The brush head of our robot vacuum cleaner hangs on two plastic pivot pins. Each pin lies in an open half-bearing in the chassis. This part closes the bearing from above. Two per robot, so 100,000 a year.

Datum: the pin's axis, at the middle of the bearing.

- The pin is ABS, 4 mm in diameter, and rocks through 4.5 degrees.
- The chassis seat is flat at axis height. It has two pilot holes for 2.2 mm thread-forming screws, 6 mm before and 6 mm behind the axis.
- On the outboard side the head's arm begins 2.7 mm from the datum.
- Above, 25 mm are free.

If the robot comes to rest on an object under the head, each pin pushes up with about 10 N. Dust reaches the bearing and it gets no grease. Assemblers fit the part from above and should not have to check which way round it goes.

A half-bearing that rocks a few degrees on an ABS pin wants a tough, slippery plastic of another kind: PA6, injection moulded.

Seen from above, the cap is a slot shape, 16.8 mm long and 4.8 mm wide, drawn round the two screws. That leaves 0.3 mm to the head's arm. It is symmetrical both ways, so it cannot be fitted wrongly.

The groove has a radius of 2.1 mm, which gives the pin 0.1 mm all round. The foot rests flat on the chassis, so tightening the screws does not clamp the pin.

Height is 3.6 mm, with 1.5 mm left over the groove. With 10 N in the middle of a 12 mm span the moment is 30 N mm. The section there has 4.8 x 1.5² / 6 = 1.8 mm³, so the stress is 17 MPa.

The screw holes are 2.4 mm and plain. The sides have 0.75 degrees of draft.

The model, in OpenSCAD:

```openscad
// Pivot cap. The upper half of a bearing of the head; the origin is on the pivot's axis.

$fn = 96;

DRAFT = 0.75;
SMALL_CLEAR = 2.4;
SADDLE_GAP = 0.1;
PIVOT_D = 4;
PIVOT_CAP = 3.6;

screws = [for (way = [1, -1]) [0, way * 6]];
screw_wall_r = 2.4;
eps = 0.01;

// The outline round the screws, narrowing on the way up by the draft angle.
module body() {
    hull()
        for (at = screws)
            translate(at)
                cylinder(h = PIVOT_CAP, r1 = screw_wall_r, r2 = screw_wall_r - PIVOT_CAP * tan(DRAFT));
}

module saddle() {
    rotate([0, 90, 0])
        cylinder(h = 6, r = PIVOT_D / 2 + SADDLE_GAP, center = true);
}

module holes(places, d, z0, z1) {
    for (at = places)
        translate([at[0], at[1], z0 - eps])
            cylinder(h = z1 - z0 + 2 * eps, d = d);
}

difference() {
    body();
    saddle();
    holes(screws, SMALL_CLEAR, 0, PIVOT_CAP);
}
```
